Two bearing eyes in a robot's leg must be held 85 mm apart, centre to centre, while up to 220 N pushes or pulls along the line between them under water. Each eye is 5 mm thick and has a pocket for this part, 7.56 mm wide and 3 mm deep, round at its inner end; measured from the bearing's centre, the pocket opens at 16 mm and an M2.5 countersunk screw crosses it at 10.5 mm. The two pockets open toward opposite faces, neighbouring links run 1 mm away on either side, so nothing may stand out more than 0.4 mm beyond the eyes' 5 mm, and the yearly number is twenty.

This is a plain strut, so buckling is the first check. A section 7.5 mm wide and 5 mm thick has 78 mm⁴ in its weak direction. Soaked glass-filled nylon keeps a stiffness of about 5000 MPa, so π² × 5000 × 78 / 85² gives some 530 N, against 220 N. PA6-GF30 will do, milled from plate.

Each end is halved to a lap 3 mm thick, which fills the eye's pocket, so bar and eye together stay 5 mm thick. The laps lie on opposite faces, as the pockets do. The shoulders stand 16 mm from the bearing centres and butt on the eyes, which takes a push off the screws.

In each lap a 3.5 mm hole takes a threaded insert, since a thread cut in 3 mm of plastic would strip after a few repairs. Beside the hole 4 x 3 = 12 mm² are left: 18 MPa at 220 N, and up to 37 MPa more in bending, as the lap lies 1 mm off the line of pull.

The part in build123d (millimetres):

```python
"""Bar one."""

from build123d import *

LINK_W = 12
LINK_T = 5
BAR1_L = 85
BAR_W = 7.5
EYE_L = 16
EYE_SCREW = 10.5
LAP = 3
BAR_INSERT_D = 3.5
UP = (Align.CENTER, Align.CENTER, Align.MIN)
length = BAR1_L
cut_above = (False, True)

with BuildPart() as part:
    with BuildSketch():
        with Locations((length / 2, 0)):
            SlotCenterToCenter(length - 2 * EYE_SCREW, BAR_W)
        with Locations((EYE_SCREW, 0), (length - EYE_SCREW, 0)):
            Circle(BAR_INSERT_D / 2, mode=Mode.SUBTRACT)
    extrude(amount=LINK_T)
    with Locations([(x, 0, LAP * above) for x, above in zip((0, length), cut_above)]):
        Box(2 * EYE_L, LINK_W, LINK_T - LAP, align=UP, mode=Mode.SUBTRACT)

result = part.part
```
